- Keeps one side of a tooth's coil from touching the stator's steel in a 400 V motor.
- Measured from the motor's axis along the tooth: the flank runs from radius 31 to 50.5, 4.5 from the tooth's middle. The yoke's flat crosses it at 50.5, with a corner of 0.4 radius.
- The next tooth's half of the slot begins on a line 15° from the tooth's middle. In every second slot a 0.25 film stands on that line.
- The stack is 90 long. Insulators at its ends hold the turns 4.5 off the steel.
- At least 3 mm of air and creepage from any turn to the steel at the stack's ends.
- Winding at up to 125 °C, varnished afterwards.
- Every tenth of a millimetre of thickness costs room for copper.
- 240,000 a year.

Polyester film, 0.25 thick, insulates the slot and takes little of its room. It is cut flat on a steel-rule die and creased hot, which suits 240,000 simple strips better than a moulding, whose walls would be thicker.

The strip becomes a channel: 8.8 along the yoke, 19.5 along the tooth and 3.7 across the slot's mouth. So the coil faces film on all three sides. Both wings stop 0.13 short of the slot's middle. With the neighbour's liner that leaves the 0.25 gap which the film between phases needs.

It is 96 long and stands 3 past the stack at each end, which gives the 3 mm of creepage. That is still less than the 4.5 of the end insulators, so the turns do not press on its edge. The creases have an outer radius of 0.65, larger than the steel's 0.4, so the liner lies against the flats and not on the corner.

CAD program (OpenSCAD, mm):

```openscad
/*
Slot liner. A channel round one side of a coil; both its wings reach the middle of the slot.

The origin is not on the motor's axis, but where the tooth's flank meets the yoke's flat, 50.5 out along the tooth and
4.5 from its middle, halfway along the stack. X points outward along the tooth, Y into the slot and Z along the stack.
*/

$fn = 96;

TEETH = 12;
SHEET_T = 0.5;
SHEETS = 180;
STACK_L = SHEETS * SHEET_T;
YOKE_AT = 50.5;
TOOTH_W = 9;
NECK_AT = 31;
LINER_T = 0.25;
LINER_OVER = 3;  // 3 of air and of creepage from every turn to the iron
LINER_BEND = 0.4;

function slope(height, angle) = height * tan(angle);

function reach(x) = slope(x, 180 / TEETH) - LINER_T / 2 / cos(180 / TEETH);

// Its outer face in a section, from the foot of the yoke: along the yoke, along the tooth, and across the slot's mouth.
function liner_outline() =
    let (way = [
        [YOKE_AT, reach(YOKE_AT - LINER_T)],
        [YOKE_AT, TOOTH_W / 2],
        [NECK_AT, TOOTH_W / 2],
        [NECK_AT, reach(NECK_AT)]
    ])
    [for (p = way) p - [YOKE_AT, TOOTH_W / 2]];

// A quarter turn, clockwise from the angle start.
function bend(centre, r, start) =
    let (steps = $fn / 4)
    [for (i = [0 : steps]) let (a = start - 90 * i / steps) centre + r * [cos(a), sin(a)]];

// The liner's face at a depth below the outer one, with both bends rounded.
function face(depth) =
    let (way = liner_outline(), r = LINER_BEND + LINER_T)
    concat(
        [way[0] + [-depth, 0]],
        bend(way[1] + [-r, r], r - depth, 0),
        bend(way[2] + [r, r], r - depth, -90),
        [way[3] + [depth, 0]]
    );

function reversed(points) = [for (i = [len(points) - 1 : -1 : 0]) points[i]];

module liner() {
    linear_extrude(height = STACK_L + 2 * LINER_OVER, center = true)
        polygon(concat(face(0), reversed(face(LINER_T))));
}

liner();
```
